Three air nozzles hang over a turning glass ring, 300 mm in outer radius, and blow sorted parts outward. Their carrier is needed 40 times a year. From the ring's axis, the nozzles stand at 208 mm radius and 166, 181 and 196 degrees, each with a G1/8 stud that passes up into its valve. Two aluminium pillars, 20 mm thick and 320 mm high, with M6 threads, outside the glass at 450 mm radius and 176.5 and 195.5 degrees, give the only support. A brush runs from 238 mm at 200 degrees to 298 mm at 213 degrees and is held by M4 screws 15 and 45 mm from its inner end. An air distributor needs two M4 threads, at 318 and 382 mm radius on the 176.5 degree line. All this weighs about 1 kg, and the nozzles clear the glass by only 1 mm.

The nozzles hang 242 mm inside the pillars, so sag decides the thickness. Two arms, 30 mm wide and 8 mm thick, have 2,560 mm⁴ together. With 10 N at the nozzles they bend 10 x 242³ / (3 x 69,000 x 2,560) = 0.27 mm. The pillars lean too: with 15,708 mm⁴ together, they add 10 x 242² x 320 / (69,000 x 15,708) = 0.17 mm. The 1 mm gap allows the sum, 0.44 mm. At 5 mm thickness it would be 1.3 mm, and the nozzles would touch.

The shape is flat, so it is laser-cut from 6061-T6 plate, then drilled, tapped and anodised. A curved band 40 mm wide follows the nozzles' circle. The arms run from it straight out to the pillars, and a short 26 mm wide branch follows the brush.

The nozzle holes are 10.2 mm, so the 9.73 mm studs pass freely and each valve clamps its nozzle to the plate. The distributor sits on one arm, which needs no extra bracket.

The part in CadQuery (millimetres):

```python
"""Bridge."""

import math
import cadquery as cq

CLEAR = {3: 3.4, 4: 4.5, 5: 5.5, 6: 6.6, 8: 9, 10: 11, 12: 13.5, 16: 17.5}
NOZZLES, NOZZLE_R, BRIDGE_T, BRIDGE_LEGS, BRIDGE_PILLAR_R = (166, 181, 196), 208, 8, (176.5, 195.5), 450
WIPER_FROM, WIPER_TO = (238, 200), (298, 213)  # 39 degrees or more off the radius, so that the parts slide along it


def sin(angle):
    return math.sin(math.radians(angle))


def cos(angle):
    return math.cos(math.radians(angle))


def polar(radius, angle, z=0):
    return cq.Vector(radius * cos(angle), radius * sin(angle), z)


def axes(origin, x_dir):
    return cq.Workplane(cq.Plane(origin, x_dir, (0, 0, 1)))


WIPER = axes(polar(*WIPER_FROM), polar(*WIPER_TO) - polar(*WIPER_FROM))
MANIFOLD = axes(polar(350, BRIDGE_LEGS[0]), polar(1, BRIDGE_LEGS[0]))
WIPER_SCREWS = [(15, 0), (45, 0)]
MANIFOLD_SCREWS = [(-32, 0), (32, 0)]

# Curved slot under the nozzles
first, last = NOZZLES[0], NOZZLES[-1] + 4
middle = (first + last) / 2
inner, outer = NOZZLE_R - 20, NOZZLE_R + 20
start = polar(inner, first)
bridge = (
    cq.Workplane("XY")
    .moveTo(start.x, start.y)
    .threePointArc(polar(inner, middle), polar(inner, last))
    .threePointArc(polar(NOZZLE_R, last) + polar(20, last + 90), polar(outer, last))
    .threePointArc(polar(outer, middle), polar(outer, first))
    .threePointArc(polar(NOZZLE_R, first) + polar(20, first - 90), start)
    .close()
    .extrude(BRIDGE_T)
)

# Legs out to the pillars, and the wiper arm
for angle in BRIDGE_LEGS:
    leg = (
        axes(polar((NOZZLE_R + BRIDGE_PILLAR_R) / 2, angle), polar(1, angle))
        .slot2D(BRIDGE_PILLAR_R - NOZZLE_R + 30, 30)
        .extrude(BRIDGE_T)
    )
    bridge = bridge.union(leg)
bridge = bridge.union(WIPER.center(10, 0).slot2D(70 + 26, 26).extrude(BRIDGE_T))

# Holes for the nozzles, pillars, wiper and manifold
bridge = (
    bridge
    .pushPoints([polar(NOZZLE_R, a) for a in NOZZLES]).circle(10.2 / 2).cutBlind(BRIDGE_T)
    .pushPoints([polar(BRIDGE_PILLAR_R, a) for a in BRIDGE_LEGS]).circle(CLEAR[6] / 2).cutBlind(BRIDGE_T)
    .copyWorkplane(WIPER).pushPoints(WIPER_SCREWS).circle(CLEAR[4] / 2).cutBlind(BRIDGE_T)
    .copyWorkplane(MANIFOLD).pushPoints(MANIFOLD_SCREWS).circle(4 / 2).cutBlind(BRIDGE_T)
)

result = bridge
```
